Design the fixed half of a drone arm's hinge, which lets the outer arm hang straight down. Datum: the joint's face and the arm's axis.

- It holds a 30 mm tube whose end stops 10 behind the face, with a 3.2 mm rivet each side at 42. Wires pass through a bush for a 26 mm hole.
- Hinge pin: 6 mm, level, 6.5 behind the face and 24.5 below the axis. The moving half's fork is 13.4 wide inside.
- Open, the faces meet. Hanging, the moving half's underside, 18 below the axis when open, needs a stop. A 5 mm rubber buffer sits 4.5 deep, 34.5 below the axis.
- Latch on top: 4 mm pressed pin 4.5 behind the face, 24.5 up, in a slot 8.4 wide. Shut, the latch's underside lies level, 5 above the pin; the latch needs a stop there and another where its tail has tipped down 16 degrees. Its 5.5 mm spring stands 16 behind the face, its lower end 18.5 up.
- Thrust: 120 N upward, 341.5 beyond the pin.
- 1,800 a year, outdoors.

Thrust puts 120 x 0.3415 = 41 N m on the joint. With the pin low and the faces touching about 18 mm above the axis, pin and face each take 41 / 0.0425 = 0.96 kN. On a knuckle 13 mm wide that is 960 / (6 x 13) = 12 MPa, so 6061-T6 is ample.

Pin bores, tube seat and face must agree closely, so I mill it from bar in four set-ups and anodise it. The sleeve is 48 long and 36 across with two flats at 35. Its 30.1 bore gives the tube 38 mm of glued length. A rib, 40 mm across, stands on the sleeve above and below and is cut off by the flats.

Below the pin the knuckle continues as a heel to 38 under the axis. Its face is 6.5 beyond the pin, and the moving half's underside is 6.5 above it, so they meet flat when the arm is plumb. On top an 8 mm lug carries the latch pin, with a 6 mm pocket for the spring behind it.

CAD program (CadQuery, mm):

```python
"""Inner fold."""

from math import cos, radians, sin
import cadquery as cq

TUBE_BORE = 30.1
LEAD_IN = 0.5
PIN_LEAD_IN = 0.4
FOLD_L = 48
FOLD_D = 36
FOLD_FLATS = 35
FOLD_WAY = 26
FOLD_SEAT = 10
FOLD_RIVET_X = 42
FOLD_FILLET = 3.5
RIB_X, RIB_W, RIB_D = -32, 5, 40
RIVET_HOLE = 3.3
HINGE_X = -6.5
HINGE_Z = -24.5
HINGE_D = 6
KNUCKLE_W, KNUCKLE_L, HEEL_Z = 13, 21, -38
BUFFER_Z = -34.5
BUFFER_D = 5
BUFFER_SINK = 4.5
EAR_R = 6
LATCH_X, LATCH_Z, LATCH_PIN_D, LATCH_PRESS, LATCH_RANGE = -4.5, 24.5, 4, 0.02, 16
LATCH_RISE = 5
LUG_W = 8
LUG_BACK = 7
LUG_TOP = LATCH_Z + LATCH_RISE
SPRING_X = -16
SPRING_PAD_Z = 21.5
SPRING_FLOOR = 18.5
SPRING_POCKET = 6


def fold_section(d=FOLD_D):
    """The fold seen along the arm: a sleeve with two flats."""
    return cq.Sketch().circle(d / 2).rect(FOLD_FLATS, d, mode="i")


def fold_lugs():
    """The sleeve with the lugs above and below it, filleted where they meet."""
    top = cq.Workplane("YZ").center(0, LUG_TOP / 2).rect(LUG_W, LUG_TOP).extrude(-KNUCKLE_L)
    bottom = cq.Workplane("YZ").center(0, HEEL_Z / 2).rect(KNUCKLE_W, -HEEL_Z).extrude(-KNUCKLE_L)
    return (
        cq.Workplane("YZ")
        .placeSketch(fold_section())
        .extrude(-KNUCKLE_L)
        .union(top)
        .union(bottom)
        .edges("|X")
        .edges(cq.selectors.BoxSelector((-KNUCKLE_L, -KNUCKLE_W / 2 - 1, -FOLD_D / 2), (0, KNUCKLE_W / 2 + 1, FOLD_D / 2)))
        .fillet(FOLD_FILLET)
    )


def fold_bores():
    """The tube's bore and the narrower way through, each with its lead-in."""
    tube_r, way_r = TUBE_BORE / 2, FOLD_WAY / 2
    return (
        cq.Workplane("XY")
        .polyline([
            (0, 0), (0, way_r + LEAD_IN), (-LEAD_IN, way_r), (-FOLD_SEAT, way_r),
            (-FOLD_SEAT, tube_r), (-FOLD_L + LEAD_IN, tube_r), (-FOLD_L, tube_r + LEAD_IN), (-FOLD_L, 0),
        ])
        .close()
        .revolve(360, (0, 0, 0), (1, 0, 0))
    )


def inner_fold_side():
    """The lugs seen along the pin: the latch's two stops and its spring pad above, the knuckle with its heel below."""
    back = LATCH_X - LUG_BACK
    latch_stop = LATCH_Z + (LATCH_RISE - LUG_BACK * sin(radians(LATCH_RANGE))) / cos(radians(LATCH_RANGE))
    return (
        cq.Workplane("XZ")
        .polyline([
            (0, HEEL_Z), (0, LUG_TOP), (LATCH_X + 1.5, LUG_TOP), (LATCH_X, LUG_TOP - 0.2), (back, latch_stop),
            (back, SPRING_PAD_Z), (-KNUCKLE_L, SPRING_PAD_Z), (-KNUCKLE_L, -FOLD_D / 2 - 2), (2 * HINGE_X, HEEL_Z),
        ])
        .close()
        .extrude(FOLD_D, both=True)
        .edges("|Y").edges("<Z").edges("<X")
        .fillet(2 * EAR_R)
    )


INNER_FOLD_PINS = ((HINGE_X, HINGE_Z, KNUCKLE_W, HINGE_D), (LATCH_X, LATCH_Z, LUG_W, LATCH_PIN_D - LATCH_PRESS))  # x, z, width of the lug, bore

sleeve = cq.Workplane("YZ").placeSketch(fold_section()).extrude(-FOLD_L)
rib = cq.Workplane("YZ", origin=(RIB_X, 0, 0)).placeSketch(fold_section(RIB_D)).extrude(RIB_W / 2, both=True)
rivet = cq.Workplane("XZ").center(-FOLD_RIVET_X, 0).circle(RIVET_HOLE / 2).extrude(FOLD_D, both=True)

half = (
    fold_lugs()
    .intersect(inner_fold_side())
    .union(sleeve)
    .union(rib)
    .cut(fold_bores())
    .cut(rivet)
)
for x, z, width, d in INNER_FOLD_PINS:
    half = (
        half.copyWorkplane(cq.Workplane("ZX", origin=(0, width / 2, 0)))
        .pushPoints([(z, x)])
        .cskHole(d, d + 2 * PIN_LEAD_IN, 90, width + 1)
    )
half = (
    half.copyWorkplane(cq.Workplane("YZ"))
    .pushPoints([(0, BUFFER_Z)])
    .hole(BUFFER_D, BUFFER_SINK)
    .copyWorkplane(cq.Workplane("XY", origin=(0, 0, SPRING_PAD_Z)))
    .pushPoints([(SPRING_X, 0)])
    .hole(SPRING_POCKET, SPRING_PAD_Z - SPRING_FLOOR)
)

result = half
```
